Electronics for a deep-sea vehicle ride in a dry cylinder of 300 mm bore. Design the tray that carries them and draws out with the end cap.

Measure from the cap's flat inner face and the cylinder's axis. The cap has three M6 threads level with the axis, 45 mm above the tray's underside, at 0 and ±70 mm across. A support ring with the same three threads stands 960 mm from the cap. Six lead holes of 14 mm pierce the cap above the axis; the lowest have their centres 36 mm above it and must stay open.

To carry:
- three boards, 160 × 100 mm, centred at 210, 330 and 450 mm, on plain spacers at 150 × 90 mm and one more at 6 mm to the right, as one faces the cap, and 15 mm toward the cap from each board's centre; the spacers' M3 screws thread into the tray;
- two units, 190 mm wide and 2 kg each, at 610 and 790 mm, on M4 screws at 150 × 80 mm.

Dry air; one a year.

One sheet with both ends bent up does the whole job: the ends bolt to cap and ring, and the web is the shelf. I use 5052-H32, 4 mm thick, because it takes the 6 mm inside bend without cracking. All openings are round holes in flat sheet. The fifteen for the boards are drawn at 3 mm but carry M3 threads: drill them 2.5 mm and tap.

The web is 220 mm wide, which clears the 190 mm units. At 45 mm below the axis its corners lie 119 mm out, inside the 150 mm radius.

The ends stand 70 mm high, so their tops are 25 mm above the axis. The lowest lead holes begin at 29 mm and stay open.

The long web has no side flanges and will sag under about 7 kg, itself included: roughly 2 mm if the bolted ends hold it stiffly, 10 mm if they give. The bore lies 57 mm below its edges, so this does no harm. Drawn clear of the bore, though, the tray hangs from the cap alone, and its far end would drop by more than 100 mm: hold up the ring by hand before it comes out. Side flanges would be the cure if it shakes.

The part in CadQuery (millimetres):

```python
"""Chassis. The origin lies under the middle of the web, 480 mm from the cap's inner face and 45 mm below the cylinder's axis; x runs across, y toward the cap and z up."""

import cadquery as cq


def corners(a, b, x=0, y=0):
    return [(x + i * a / 2, y + j * b / 2) for i in (-1, 1) for j in (-1, 1)]


CLEAR = {3: 3.4, 4: 4.5, 5: 5.5, 6: 6.6, 8: 9, 10: 11, 12: 13.5, 16: 17.5}
TRAY_W, TRAY_L, TRAY_T, TRAY_LEG, TRAY_DROP, TRAY_SCREWS = 220, 960, 4, 70, 45, (-70, 0, 70)  # what the housing holds
BOARD_PROP = (6, 15)
BOARDS_AT = (30, 150, 270)
BOARD_HOLES = [*corners(150, 90), BOARD_PROP]  # the fifth spacer takes a screwdriver's push on the terminals
TRAY_UNITS = {"Power supply": (-310, (190, 120, 60)), "Telemetry unit": (-130, (190, 140, 80))}
TRAY_UNIT_SCREWS = corners(150, 80)


def channel(width, leg, length, t, r):
    """Sheet bent up on both sides: the web lies on z = 0, width across y, length along x."""
    inside = (
        cq.Workplane("XY", origin=(0, 0, t))
        .box(length, width - 2 * t, leg - t, centered=(True, True, False))
        .edges("|X and <Z")
        .fillet(r)
    )
    return (
        cq.Workplane("XY")
        .box(length, width, leg, centered=(True, True, False))
        .edges("|X and <Z")
        .fillet(r + t)
        .cut(inside)
    )


side = cq.Workplane("XZ", origin=(0, -TRAY_L / 2, TRAY_DROP))
web = cq.Workplane("XY", origin=(0, 0, TRAY_T))

chassis = (
    channel(TRAY_L, TRAY_LEG, TRAY_W, TRAY_T, 6)
    .copyWorkplane(side)
    .pushPoints([(x, 0) for x in TRAY_SCREWS])
    .hole(CLEAR[6])
    .copyWorkplane(web)
    .pushPoints([(x, y + at) for at, _ in TRAY_UNITS.values() for x, y in TRAY_UNIT_SCREWS])
    .hole(CLEAR[4])
    .copyWorkplane(web)
    .pushPoints([(x, y + at) for at in BOARDS_AT for x, y in BOARD_HOLES])
    .hole(3)
)

result = chassis
```
